Each rear wheel of a toy tank is driven by its own axle, which carries torque from a gear near the middle out to the wheel.

Positions are x from the toy's middle plane:

- The other side's axle is a mirror twin. The two should meet end to end at the middle, to take each other's force when the wheels are fitted.
- Bearings are 2.1 mm bores, from 8.4 to 11.2 mm and from 31.6 to 35.6 mm.
- The gear, bored 1.98 mm, occupies 13.7 to 17.95 mm. It is pushed on from the inner end and needs a definite stop.
- The gear cover's inner face is at 18.8 mm and limits outward movement. Its hole for the axle is 3.3 mm across at that face. The cover also holds the outer bearing, and is slipped on over the axle's outer end before the wheel.
- The wheel's hub, bored 1.98 mm, runs from 36.0 to 45.2 mm.
- Torque with the wheel held: 42 mN·m. Normal speed: 133 rpm, greased.
- 200,000 a year.

Torque is the main load. With the wheel held, a 2 mm shaft sees 16 × 42 / (π × 2³) = 27 MPa, so plain low-carbon wire is ample.

The axle is 45.1 mm long and starts 0.1 mm from the middle plane. The twins touch as soon as the wheels are pressed on, and no anvil has to reach inside the closed toy.

One blow forms a collar 4.2 mm across and 0.7 mm thick, 17.85 mm from the inner end. The gear is pressed home against its inner side. Its outer side runs 0.15 mm from the cover and keeps the axle from wandering outward. That one feature saves a clip and a washer.

Knurls under the gear and the wheel carry the torque, and the bearing lengths stay smooth. The wheel's knurl has to pass through the cover's 2.1 mm bearing, so its crests may measure 2.05 mm at most, which still bites in the 1.98 mm hub. The ends are chamfered by 0.3 mm, and nickel plating protects the surface.

The model, in CadQuery:

```python
"""Half axle, drawn along z from its inner end, which lies 0.1 mm from the toy's middle plane.
Knurled where the output gear and the wheel are pressed on (the knurls are not drawn); its collar stops the gear and runs against the cover."""

import cadquery as cq

CASE_WALL = 1.1
LEAD_IN = 0.3  # chamfer at both ends
AXLE_D = 2.0
AXLE_END_X = 45.2
COVER_X = 19.9
AXLE_START_X, AXLE_COLLAR = 0.1, (4.2, 0.7)  # the half axles meet end to end when the wheels are pressed on
COLLAR_X = COVER_X - CASE_WALL - 0.15 - AXLE_COLLAR[1]  # the output gear is pressed home against it
HALF_AXLE_LENGTH = AXLE_END_X - AXLE_START_X
HALF_AXLE_COLLAR_AT = COLLAR_X - AXLE_START_X


def make_pin(d, length):
    return cq.Workplane("XY").circle(d / 2).extrude(length).faces("<Z or >Z").edges().chamfer(LEAD_IN)


collar = (
    cq.Workplane("XY")
    .workplane(offset=HALF_AXLE_COLLAR_AT)
    .circle(AXLE_COLLAR[0] / 2)
    .extrude(AXLE_COLLAR[1])
)

result = make_pin(AXLE_D, HALF_AXLE_LENGTH).union(collar)
```
